Two of these follow each other in a toy robot's drive, each turning freely on one of two 2.0 mm steel shafts 10.4 mm apart and cutting the speed by 3.33 to 1. Along the shaft, from a common datum, the free room runs from -0.2 to 3.6 mm, the 12-tooth pinion that drives it reaches to 1.6, and the 40-tooth wheel that it drives lies from 1.8 to 3.0; these mates have a module of 0.4 and 20° flanks, with profile shifts of +0.3 on the pinion and -0.3 on the wheel. The second one passes 1.5 mN m when the toy is held fast, there is no grease, and 400,000 are needed a year.

The gear takes a 40-tooth wheel for its driver and a 12-tooth pinion for the next wheel. Their shifts of -0.3 and +0.3 match the mates, strengthen the small teeth and keep the 10.4 mm centres.

The wheel is 1.2 mm thick and the whole gear 3.4 mm long, which leaves 0.2 mm at each end of its room. The pinion covers the driven wheel with 0.6 mm to spare on one side and 0.4 on the other. At 1.5 mN m its teeth carry 1.5 / 2.4 = 0.6 N, about 5 MPa at the root over a 1.2 mm face, which acetal takes easily, and it needs no grease.

The bore is 2.12 mm for a free fit and leaves 0.9 mm of wall under the pinion's roots. Both sets of teeth rise from one plain back, so the mould forms them in the same half and keeps them concentric. Because both stages are alike, one cavity shape serves them.

CAD program (CadQuery, mm):

```python
"""Compound gear."""

import math
import cadquery as cq

LEAD = 0.3
MODULE, SHIFT, BACKLASH = 0.4, 0.3, 0.07
PINION_TEETH = 12
WHEEL_TEETH = 40
GEAR_FACE = 1.2
COMPOUND_L = 3.4
SHAFT_D = 2
BORE = SHAFT_D + 0.12  # of the loose gears


def socket(d, high):
    """A hole with a lead-in at its mouth, z0."""
    profile = [(0, 0), (d / 2 + LEAD / 2, 0), (d / 2, LEAD), (d / 2, high), (0, high)]
    return cq.Workplane("XZ").polyline(profile).close().revolve(360, (0, 0), (0, 1))


def gear(teeth, shift, addendum=1):
    """An involute outline of 20 degrees, with a tooth on +X."""
    pitch, angle = MODULE * teeth / 2, math.radians(20)
    base, root, tip = pitch * math.cos(angle), pitch + MODULE * (shift - 1.35), pitch + MODULE * (shift + addendum)
    thick = MODULE * (math.pi / 2 + 2 * shift * math.tan(angle)) - BACKLASH

    def involute(r):
        return math.tan(math.acos(base / r)) - math.acos(base / r)

    def half(r):
        return thick / (2 * pitch) + involute(pitch) - involute(max(r, base))

    def at(r, side, k):
        a = 2 * math.pi * k / teeth + side * half(r)
        return r * math.cos(a), r * math.sin(a)

    outline = cq.Workplane("XY").moveTo(*at(root, -1, 0))
    for k in range(teeth):
        outline = (
            outline.threePointArc(at(pitch, -1, k), at(tip, -1, k))
            .lineTo(*at(tip, 1, k))
            .threePointArc(at(pitch, 1, k), at(root, 1, k))
            .lineTo(*at(root, -1, k + 1))
        )
    return outline.close()


compound = (
    gear(WHEEL_TEETH, -SHIFT).extrude(GEAR_FACE)
    .union(gear(PINION_TEETH, SHIFT, 0.9).extrude(COMPOUND_L))
    .cut(socket(BORE, COMPOUND_L))
)

result = compound
```
